An arm of a toy robot hangs on this shaft, which turns inside a driven crank and carries a spring-loaded tooth clutch, so that a child can twist the arm; 200,000 a year, indoors. Along the axis, in mm from the robot's middle, the crank's bore is 7.8 at its outer end (38) and narrows slightly to 20.6, the clutch disc, with a 5 mm square hole, lies from 17.4 to 20 and slides inward by up to 0.9, and a spring cup is held against the shaft's inner end at 7.4 by a 2.3 screw. The arm's wall has a 12.15 hole from 38.4 to 40 and behind it a slot 18.24 wide between two ribs, up to 43.65; the clutch slips at 0.1 N m, the spring pulls with 12.5 N, and a sideways tug of 12 N acts at the hand, 120 from the axis.

One piece has to be key, bearing and slide in turn, so I give each length its own section. In the arm sits an 18 mm square flange, 3.2 mm thick, that can't turn in its slot. A 12 mm collar fills the arm's hole and bears on the end of the crank's sleeve, which takes the spring's pull. The journal is 7.6 mm, tapered like the crank's bore, so the play stays at 0.2 mm. Then a 4.8 mm square drives the disc and lets it slide; at 0.1 N m it twists with only about 4 MPa.

The tug decides the material. Its 1.4 N m bends the journal at the collar to about 38 MPa, close to what ABS stands, so I take acetal, which also slides well unlubricated. A core of 4.6 mm from the flange leaves the journal an even wall of about 1.6 mm for moulding; the collar, with 3.7 mm round the core, and the solid stretch of the square, 4.8 mm across, stay thicker and can sink or hold voids. The inner end has a 1.8 mm pilot for the screw.

CAD program (CadQuery, mm):

```python
"""Shoulder shaft."""

import cadquery as cq

PIN_DRAFT = 0.65                 # degrees
SMALL = 2.3                      # thread-forming screws
PILOT = {SMALL: 1.8}
CRANK_X = (20.6, 22.8, 38)
SHAFT_D, SHAFT_SQUARE, SHAFT_END, SLEEVE_D = 7.6, 4.8, 7.4, 12
KEY = 18
KEY_X = (40.3, 43.5)


def rounded_square(side, radius):
    return cq.Sketch().rect(side, side).vertices().fillet(radius)


def inward(x):
    """The plane at x; heights run along -x."""
    return cq.Workplane("ZY", origin=(x, 0, 0))


def make_shoulder_shaft():
    """Its square flange is shut in the arm."""
    face, _, end = CRANK_X
    key = inward(KEY_X[1]).placeSketch(rounded_square(KEY, 1)).extrude(KEY_X[1] - KEY_X[0], taper=0.7)
    sleeve = inward(KEY_X[0]).circle(SLEEVE_D / 2).extrude(KEY_X[0] - end)
    journal = inward(end).circle(SHAFT_D / 2).extrude(end - face - 0.2, taper=PIN_DRAFT)
    square = (
        inward(face + 0.2)
        .placeSketch(rounded_square(SHAFT_SQUARE, 0.7))
        .extrude(face + 0.2 - SHAFT_END, taper=0.6)
    )
    bore = inward(KEY_X[1] + 0.1).circle(4.6 / 2).extrude(KEY_X[1] + 0.1 - face - 1.6, taper=PIN_DRAFT)
    pilot = (
        cq.Workplane("YZ", origin=(SHAFT_END - 0.1, 0, 0))
        .circle(PILOT[SMALL] / 2)
        .extrude(9.1, taper=PIN_DRAFT)
    )
    return key.union(sleeve).union(journal).union(square).cut(bore).cut(pilot)


result = make_shoulder_shaft()
```
